This piston drives a small gripper at 1 to 6 bar in a 20 mm bore; it must travel 15.3 mm between the bore's floor and a rear cap 31.2 mm behind it, with a urethane bumper standing 0.3 mm proud at each end. It carries a magnet ring 19 x 14 x 3 mm, an acetal wear ring 20 x 17 x 3 mm, a two-way seal 20 x 14 x 2.2 mm and the front bumper, 15 x 9 x 1.5 mm. A 7.95 mm rod with a shoulder and an M5 stud, 6.8 mm long, joins it from the front, and the fitter can reach only its rear face; air enters 1.7 mm behind the floor and level with the cap's face, where the bore widens from 28.9 mm behind the floor, and 1,000 are made a year.

Length follows from the stops: 31.2 - 15.3 - 0.6 = 15.3 mm. The piston is turned from 6061-T6, with grooves, pilot and thread cut in one chucking so that they run true to each other.

From the front come magnet, wear ring and seal. The seal's groove ends 13.1 mm back, so when the piston meets the rear bumper it is still 0.2 mm short of the widened bore.

The M5 thread is blind, so no air can leak along it and the joint needs no seal. An 8 mm pilot centres the rod. A slot across the rear face, 2 mm wide and 1 mm deep, takes a straight driver, and also leads air past the cap's bumper.

The front bumper sits in a recess 1.2 mm deep, whose rim is a hard stop behind it. The nose is only 18.5 mm across and the tail is chamfered by 1.5 mm, so air from either port can spread round the piston at its end stop.

CAD program (FreeCAD, mm):

```python
"""Piston: origin on its front face, x toward the rear. BORE_FLOOR, CAP_X and PIVOT_X count from the gripper's front face."""

import FreeCAD as App
import Part
from FreeCAD import Vector
from math import radians, tan

LEAD = 0.3  # lead-in chamfer of bores, pins and shafts
PITCH = {3: 0.5, 4: 0.7, 5: 0.8}
POINT_ANGLE = 140
MOUTH = 0.2  # chamfer at a tapped or drilled hole
PIVOT_X = 17
BORE, ROD_D, BORE_FLOOR = 20, 8, 45.8
AT_OPEN, STROKE = -9.4, 15.3
AT_CLOSED = AT_OPEN + STROKE
ROD_M = 5
BUMPER_T = 1.5
BUMPER_SEAT_D, BUMPER_SEAT = 14.6, 1.2
BUMPER_PROUD = BUMPER_T - BUMPER_SEAT
PISTON_D, PISTON_NOSE_D, PISTON_TAIL = 19.7, 18.5, 1.5
MAGNET_GROOVE, WEAR_GROOVE, SEAL_GROOVE = (2.1, 3.1, 14), (6.2, 3.1, 17), (10.3, 2.8, 14)
PILOT_DEPTH, PISTON_TAP_DEPTH = 3.1, 8
DRIVER_W, DRIVER_DEPTH = 2, 1  # slot for a straight driver, which also leads air past the cap's bumper
PISTON_OFFSET = BORE_FLOOR + BUMPER_PROUD - PIVOT_X - AT_OPEN  # front face, from the pins in the rod's front end that drive the fingers
CAP_X = 77
PISTON_L = CAP_X - BUMPER_PROUD - PIVOT_X - AT_CLOSED - PISTON_OFFSET


def core_d(m):
    return m - PITCH[m]


def point_l(d):
    return d / 2 / tan(radians(POINT_ANGLE / 2))


def drill_depth(m, depth):
    """Full-diameter depth of the tap drill under a thread of that depth."""
    return depth + 2 * PITCH[m]


def tapped_hole(x, m, depth):
    """A blind tapped hole with its chamfer and drill point, from station x toward the rear."""
    drill_end = x + drill_depth(m, depth)
    return revolve(
        (x, 0), (x, m + 2 * MOUTH), (x + MOUTH, m), (x + depth, m), (x + depth, core_d(m)),
        (drill_end, core_d(m)), (drill_end + point_l(core_d(m)), 0))


def half_section(*corners):
    """Half of a round piece's section, from corners (station, diameter), to revolve about x."""
    points = [Vector(x, d / 2, 0) for x, d in corners]
    return Part.Face(Part.makePolygon(points + points[:1]))


def revolve(*corners):
    """A round piece about x, from the corners of its half section."""
    return half_section(*corners).revolve(Vector(0, 0, 0), Vector(1, 0, 0), 360)


def groove(start, width, inner, outer):
    return revolve((start, inner), (start + width, inner), (start + width, outer), (start, outer))


def bumper_seat():
    """Corners of a bumper's seat, in a face at station 0."""
    return [(0, BUMPER_SEAT_D + 2 * LEAD), (LEAD, BUMPER_SEAT_D), (BUMPER_SEAT, BUMPER_SEAT_D)]


piston = revolve(
    (BUMPER_SEAT, 0), *reversed(bumper_seat()), (0, PISTON_NOSE_D - 2 * LEAD), (LEAD, PISTON_NOSE_D),
    (MAGNET_GROOVE[0], PISTON_NOSE_D), (MAGNET_GROOVE[0], PISTON_D), (PISTON_L - PISTON_TAIL, PISTON_D),
    (PISTON_L, PISTON_D - 2 * PISTON_TAIL), (PISTON_L, 0))
for size in (MAGNET_GROOVE, WEAR_GROOVE, SEAL_GROOVE):
    piston = piston.cut(groove(*size, BORE))
piston = piston.cut(revolve(
    (BUMPER_SEAT, 0), (BUMPER_SEAT, ROD_D + 2 * LEAD), (BUMPER_SEAT + LEAD, ROD_D),
    (PILOT_DEPTH, ROD_D), (PILOT_DEPTH, 0)))
piston = piston.cut(tapped_hole(PILOT_DEPTH, ROD_M, PISTON_TAP_DEPTH))
piston = piston.cut(Part.makeBox(
    DRIVER_DEPTH, BORE, DRIVER_W, Vector(PISTON_L - DRIVER_DEPTH, -BORE / 2, -DRIVER_W / 2)))

result = piston
Part.show(result)
```
